- Carries a lift motor in the tail of a drone's nacelle. Datum: the nacelle's axis, y forward, z up.
- The motor's mounting plate rests on it at z −10, held by four M5 screws from above at x ±68, y −1121 and −1221. They go into nuts on 17.5 mm round bases, bonded under the deck.
- The motor, centred at y −1171, draws cooling air up through its 112 mm base.
- The hull round it is circular inside, with a radius of about 125 mm at y −1085 and 86 mm at y −1238. A slanting tail face closes it just behind that.
- A shelf begins at y −1085.
- An upright keel, 3 mm thick, stands below on the centreline; its 12 mm tab comes up at y −1091.
- Loads: 480 N of thrust upwards, 29 N m of torque, and 100 N m of tilt from the rotor, in any direction.
- Quantity: 48 a year.

Each screw takes 480 / 4 = 120 N of pull from the thrust and, at 84 mm from the motor's centre, 29,000 / (4 × 84) = 86 N sideways. The tilt adds 100,000 / (2 × 100) = 500 N about x or 100,000 / (2 × 136) = 368 N about y, and √(500² + 368²) = 621 N in the worst direction between them, so that one screw may pull with 741 N. Plywood 9 mm thick spreads that into the hull and the keel through long bonded edges, and weighs far less than a metal plate of that stiffness. It is laser-cut, and the screw holes are then drilled in a jig. To pull a nut's base through the wood, 741 N would shear it by 741 / (π × 17.5 × 9) = 1.5 MPa, where birch plywood stands about 9. That sum doesn't cover the deck's bending or its bonds: the first deck bonded into a nacelle must be loaded with 480 N and 100 N m together before it flies.

The outline follows the hull at the deck's underside. The hull is narrowest there, because the deck lies below the axis, so a square-cut edge fits over the full thickness.

A 112 mm hole leaves the motor's base open to the air from below. It still leaves 11 mm of wood behind it, at the tail. The keel's tab passes right through a notch in the front edge, which locates the deck on the centreline. The 5.5 mm screw holes leave 0.25 mm round each screw, in case a nut is bonded slightly off its mark.

The part in build123d (millimetres):

```python
"""Rear motor deck. x and y are the nacelle's; z 0 is the middle of the deck's thickness, which lies at z -14.5 in the nacelle."""

import math
from functools import cache
from build123d import *

ROTOR_Y = 1171
BOND = 0.15
TAIL_ROUND = 5
NACELLE = [(-1330, 54), (-1257, 80), (-1136, 114), (-954, 149), (-779, 171), (-476, 194), (-100, 204), (281, 201), (584, 187), (887, 159), (1100, 126), (1200, 101), (1263, 80), (1312, 58), (1345, 39), (1364, 21), (1371, 0)]
TAIL_CUT_Y, TAIL_CUT_ANGLE, DRAFT = -1255, 32, 1.5
POD = [(-759, 0), (-752, 15), (-725, 31), (-650, 58), (-490, 93), (-270, 114), (-50, 111), (130, 92), (260, 64), (312, 35), (327, 0)]


def steps(first, last, count):
    return [first + (last - first) * k / count for k in range(count + 1)]


FAR = 3000


@cache
def profile(name):
    """The line that is revolved for the nacelle or the pod: radius along -x, nose along +y."""
    rows = {"nacelle": NACELLE, "pod": POD}[name]
    start = Vector(-1, 0) if rows[0][1] == 0 else Vector(rows[0][1] - rows[1][1], rows[1][0] - rows[0][0]).normalized()
    return Edge.make_spline([(-r, y, 0) for y, r in rows], tangents=[start, (1, 0, 0)], scale=False)


@cache
def meridian(name, grow=0.0, count=400):
    line = profile(name)
    places = [(line.position_at(t, PositionMode.PARAMETER), line.tangent_at(t, PositionMode.PARAMETER)) for t in steps(0, 1, count)]
    return [(p.Y + grow * d.X, -p.X + grow * d.Y) for p, d in places]


def spindle(name, grow, bands):
    """The meridian revolved about y, in smooth bands between these of its points."""
    rows, line = meridian(name, grow), profile(name)
    edges = [Edge.make_spline([(-rows[round(k)][1], rows[round(k)][0]) for k in steps(a, b, 4)], tangents=[line.tangent_at(k / 400, PositionMode.PARAMETER) for k in (a, b)], scale=False) for a, b in zip(bands, bands[1:])]
    first, last = edges[0] @ 0, edges[-1] @ 1
    corners = [last, *([Vector(0, first.Y)] if first.X < -1 else []), first]
    return Solid.revolve(Face(Wire([*edges, *(Edge.make_line(a, b) for a, b in zip(corners, corners[1:]))])), 360, Axis.Y)


TAIL_FACE = Plane((0, TAIL_CUT_Y, 0), x_dir=(1, 0, 0), z_dir=(0, -math.cos(math.radians(TAIL_CUT_ANGLE)), -math.sin(math.radians(TAIL_CUT_ANGLE)))).rotated((0, 0, DRAFT))


@cache
def nacelle_hull(grow):
    hull = spindle("nacelle", grow, (0, 68, 200, 322, 360, 388, 400)).split(TAIL_FACE.offset(grow), Keep.BOTTOM)
    return hull.fillet(TAIL_ROUND + grow, hull.faces().filter_by(GeomType.PLANE).edges())


CLEAR = {3: 3.4, 4: 4.5, 5: 5.5, 6: 6.6, 8: 9}
PLY = 3
PLAY = 0.2
TAB = 24
corners_of = lambda a, b: [(x, y) for x in (-a / 2, a / 2) for y in (-b / 2, b / 2)]
BASE_D = 112
MOTOR_SCREW = 5
PLATE_SCREWS = corners_of(136, 100)
MOTOR_Z = -4
MOTOR_PLATE = 6
MOTOR_DECK = 9
DECK_Z = MOTOR_Z - MOTOR_PLATE - MOTOR_DECK  # its underside
DECK_FROM_Y = 1085
DECK_TO_Y = 1238
KEEL_TABS_Y = (1091, 1050)


def cut_through(shape, plane):
    return plane.to_local_coords((shape & Face.make_rect(2 * FAR, 2 * FAR, plane)).faces().sort_by(SortBy.AREA)[-1])


def within(u0, u1, v0=-FAR, v1=FAR, mode=Mode.INTERSECT):
    with Locations(((u0 + u1) / 2, (v0 + v1) / 2)):
        Rectangle(abs(u1 - u0), abs(v1 - v0), mode=mode)


def holes(*rows):
    for u, v, d in rows:
        with Locations((u, v)):
            Circle(d / 2, mode=Mode.SUBTRACT)


def slots(places, width, height):
    with Locations(*places):
        Rectangle(width + PLAY, height + PLAY, mode=Mode.SUBTRACT)


def flat(sketch, thickness=PLY):
    with BuildPart() as plate:
        extrude(sketch.sketch, thickness / 2, dir=(0, 0, 1), both=True)
    return plate.part


end = -1

with BuildSketch() as sketch:
    add(cut_through(nacelle_hull(-BOND), Plane.XY.offset(DECK_Z)))
    within(-FAR, FAR, end * DECK_FROM_Y, end * DECK_TO_Y)
    slots([(0, end * KEEL_TABS_Y[0])], PLY, TAB / 2)
    holes((0, end * ROTOR_Y, BASE_D), *((x, end * ROTOR_Y + y, CLEAR[MOTOR_SCREW]) for x, y in PLATE_SCREWS))

result = flat(sketch, MOTOR_DECK)
```
